The handle of a hot-swap tray needs a strong skeleton that plugs and unplugs the drive. In mm, x from centre, y from the tray face, z from mid-height:

- Pivot: 2.4 pin at x = 47, y = 8.5, between steel ears with inner faces at z = ±12.5.
- Bay wall: x = 53 to 55, front edge y = 3.5. It has slots at y = 9.2 to 17, z = ±5.3 to ±9.3.
- Tray frame: front corner x = 51.8, y = 5.6. The next tray begins at x = 56.2.
- Latch nose: x = -17.4, rear face y = 11.5, 5 high.
- Latch housing: its flank slants from x = -24.5 at y = 0 to x = -19.8 at y = 8.5.
- Opening spring: 70 N mm, its leg 2.55 in front of the pivot and reaching x = 36.5.
- A plastic air cover, 21.8 high, fills the front and needs support behind y = 0.6. Its three 2 mm pegs, at x = -17.8, z = ±7 and at x = 40.8, z = 0, are heat-staked behind that support. Its air duct runs back between x = -13.8 and 35.

Shut, the handle may span x = -24 to 51.8. It moves the drive 3 mm each way against 45 N and survives 30 N at its end if jammed. We make 200,000 a year.

The jam case picks the material. Thirty newtons at 70.4 from the pivot puts 30 x 70.4 / 6.8 = 311 N on the claws. Each root, about 2.1 x 3.8 and 4.4 from its load, sees about 135 MPa. That is beyond PC-ABS but within die-cast zinc's yield of about 220.

Zinc also casts the whole skeleton in one shot: two outer plates, two cross bars, knuckles, claws and latch tooth. The pivot bore is drilled and reamed to 2.5. Painting follows.

The claws reach x = 54.6, 1.6 into the wall, and draw the tray in by about 3.8 as the handle shuts. Their loaded face joins the hub with a 0.8 radius. On opening, the front heel pushes on the wall's edge for 3.4.

A slanted edge lands flat on the tray frame at 45°. The knuckles run close to the ears, which keeps bending of the pin small. A rib takes the spring's leg. The right bar is solid but for its peg hole, as nothing else has to pass through it.

The part in CadQuery (millimetres):

```python
"""Lever frame."""

import math

import cadquery as cq

BIG_W = 101.6
SHEET = 0.8
INNER = BIG_W / 2 + 0.2
OUTER = INNER + SHEET
HALF = 13.3
BOX_REAR = 18.2
BEZEL = 13
DUCT = 10.3
HEAD_X = (-24.5, -19.8)  # the housing's slanted flank, at the front and at the frame
NOSE_X, CATCH_Y, OVERLAP, CATCH_PLAY, TIP_R = -17.4, 11.5, 1.4, 0.1, 0.2
PIVOT_X, PIVOT_Y, SWING = 47, 8.5, 45
EAR_Y = 5.6
BORE = 2.5
LEVER_X, LEVER_FRONT, LEVER_REAR, LEVER_PART = (-23.4, 51.4), -1.7, 8, 0.6
CORNER_X, HEEL_Y, PLATE_IN = 48.6, 2, 11
MARKS, MARK_Y, MARK_D, MARK_DEPTH = (-16.4, 40.3), 3.3, 4.7, 0.2
CLAW_X = 54.6
CLAW_Y = 9.2
CLAW_Z = (6.2, 8.4)
CLAW_BACK, CLAW_R = 12, 0.8
HUB_R, HUB_Z, BAR_Y, TOOTH_HALF = 2.4, (5.1, HALF - SHEET - 0.1), 3, 3.5
STEM_X, NECK_X = (NOSE_X + 0.9, NOSE_X + 3.1), (PIVOT_X - 4, PIVOT_X - 0.7)
STUDS = [(-17.8, -7), (-17.8, 7), (40.8, 0)]
STUD_D = 2
WIRE = 0.9
WIND_R = 2.1
WIND_TURNS = 8
WIND_PITCH = 1.05
LEG_ANGLE = 75
WIND = 360 * WIND_TURNS + LEG_ANGLE
WIND_HALF = WIND / 360 * WIND_PITCH / 2


def outline(plane, *corners):
    """A closed profile from corners (u, v) or (u, v, radius)."""
    points, ends = [cq.Vector(*c[:2]) for c in corners], []
    for i, (point, corner) in enumerate(zip(points, corners)):
        back = (points[i - 1] - point).normalized()
        on = (points[(i + 1) % len(points)] - point).normalized()
        reach = sum(corner[2:]) / math.tan(back.getAngle(on) / 2)
        ends.append((point + back * reach, point + on * reach))
    profile = cq.Workplane(plane).moveTo(ends[-1][1].x, ends[-1][1].y)
    for corner, (start, end) in zip(corners, ends):
        profile = profile.lineTo(start.x, start.y)
        if len(corner) > 2:
            profile = profile.tangentArcPoint((end.x, end.y), relative=False)
    return profile.close()


def block(xs, zs, y0, y1, draft):
    """A block of this size at y0 that tapers toward y1."""
    return (
        cq.Workplane("ZX", origin=(sum(xs) / 2, y0, sum(zs) / 2))
        .rect(abs(zs[1] - zs[0]), abs(xs[1] - xs[0]))
        .extrude(y1 - y0, taper=draft)
    )


def around(middle, size):
    return middle - size / 2, middle + size / 2


def heel(y):
    """The point at depth y on the lever's slanted edge, which lands flat on the frame's front edge at full swing."""
    swing = math.radians(SWING)
    dx, dy = OUTER - PIVOT_X, EAR_Y - PIVOT_Y
    corner_x = PIVOT_X + dx * math.cos(swing) + dy * math.sin(swing)
    corner_y = PIVOT_Y - dx * math.sin(swing) + dy * math.cos(swing)
    return corner_x - (y - corner_y) / math.tan(swing), y


(x0, x1), stem, neck, catch = LEVER_X, STEM_X, NECK_X, CATCH_Y + CATCH_PLAY

# Top and bottom plates
section = outline(
    "YZ",
    (LEVER_FRONT, PLATE_IN),
    (LEVER_PART, PLATE_IN),
    (LEVER_REAR, PLATE_IN + 0.2),
    (LEVER_REAR, BEZEL - 0.1),
    (LEVER_PART, BEZEL),
    (LEVER_FRONT + 0.7, BEZEL),
    (LEVER_FRONT, BEZEL - 0.6),
).extrude(x1, both=True)
lever = (
    outline(
        "XY",
        (x0, LEVER_PART),
        (x0 + 0.4, LEVER_FRONT, 0.8),
        (CORNER_X, LEVER_FRONT, 1),
        (x1, LEVER_PART),
        (x1 - 0.05, HEEL_Y, 0.5),
        (*heel(2.8), 0.5),
        heel(5),
        (heel(LEVER_REAR)[0] - 0.8, LEVER_REAR, 1),
        (HEAD_X[1] + 0.4, LEVER_REAR, 1),
    )
    .extrude(BEZEL)
    .intersect(section)
    .mirror("XY", union=True)
)
marks = (
    cq.Workplane("XY", origin=(0, 0, BEZEL - MARK_DEPTH))
    .pushPoints([(x, MARK_Y) for x in MARKS])
    .circle(MARK_D / 2)
    .extrude(1)
)
lever = lever.cut(marks)

# Two bars behind the face; the left one carries the latch tooth, the right one the spring's rib
for xs in ((-20.8, stem[1]), (36, neck[1])):
    lever = lever.union(block(xs, around(0, 2 * PLATE_IN + 1), LEVER_PART, BAR_Y, 2))
lever = lever.cut(block((x0, stem[0]), around(0, 2 * TOOTH_HALF + 1.6), BAR_Y, LEVER_PART, 0))
lever = (
    lever.edges("|X")
    .filter(lambda e: abs(e.Center().y - BAR_Y) < 0.01 and abs(e.Center().z) > DUCT)
    .fillet(0.5)
)
lever = lever.union(
    block((36, 38), around(0, 2 * WIND_HALF + 3), LEVER_PART, PIVOT_Y - WIND_R - WIRE / 2, 2)
)
tooth = (
    outline(
        "XY",
        (stem[0], LEVER_PART),
        (stem[1], LEVER_PART),
        (stem[1] - 0.3, CATCH_Y + 3, 0.5),
        (stem[0] - 0.3, CATCH_Y + 3),
        (NOSE_X - OVERLAP, catch + 0.3, TIP_R),
        (NOSE_X - OVERLAP, catch, TIP_R),
        (stem[0] - 0.65, catch),
    )
    .extrude(TOOTH_HALF, both=True)
    .intersect(block((x0, 0), (-TOOTH_HALF, TOOTH_HALF), LEVER_PART, BOX_REAR, 1))
)
lever = lever.union(tooth)

# Knuckles, close under the ears so that the pin is loaded in shear; each has a claw for the bay's wall
hub = (
    cq.Workplane(cq.Plane(origin=(PIVOT_X, PIVOT_Y, 0), xDir=(-1, 0, 0), normal=(0, 0, 1)))
    .circle(HUB_R)
    .extrude(BEZEL)
)
arm = (
    outline(
        "XY",
        (neck[0], LEVER_PART),
        (neck[1], LEVER_PART),
        (neck[1] + 0.5, PIVOT_Y),
        (PIVOT_X - HUB_R + 0.5, PIVOT_Y + 1.5),
        (neck[0] + 0.2, LEVER_REAR),
    )
    .extrude(BEZEL)
    .union(hub)
    .intersect(block((0, CLAW_X), HUB_Z, LEVER_PART, BOX_REAR, 1))
)
lever = lever.union(arm).union(arm.mirror("XY"))

# The claw keeps its depth up to the hub, and its loaded face runs into the hub with a radius
claw = (
    outline(
        "XY",
        (PIVOT_X, CLAW_Y - 0.2),
        (CLAW_X, CLAW_Y, 0.3),
        (CLAW_X - 0.2, CLAW_Y + 2.4, 1),
        (OUTER, CLAW_Y + 4.4, 2),
        (PIVOT_X - 0.5, CLAW_BACK, 2),
        (PIVOT_X - 1.5, PIVOT_Y + 1.5),
    )
    .extrude(BEZEL)
    .intersect(block((0, 2 * CLAW_X), CLAW_Z, CLAW_Y - 0.2, BOX_REAR, 1))
)
lever = lever.union(claw).union(claw.mirror("XY"))
lever = (
    lever.edges("|Z")
    .edges(
        cq.selectors.BoxSelector(
            (PIVOT_X + HUB_R - 0.3, CLAW_Y - 0.3, -BEZEL),
            (PIVOT_X + HUB_R + 0.3, CLAW_Y + 0.3, BEZEL),
        )
    )
    .fillet(CLAW_R)
)
bore = cq.Workplane("XY").center(PIVOT_X, PIVOT_Y).circle(BORE / 2).extrude(BEZEL, both=True)
lever = lever.cut(bore)
studs = (
    cq.Workplane("XZ", origin=(0, LEVER_PART, 0))
    .pushPoints(STUDS)
    .circle(STUD_D / 2 + 0.1)
    .extrude(LEVER_PART - BAR_Y)
)
lever = lever.cut(studs)

result = lever
```
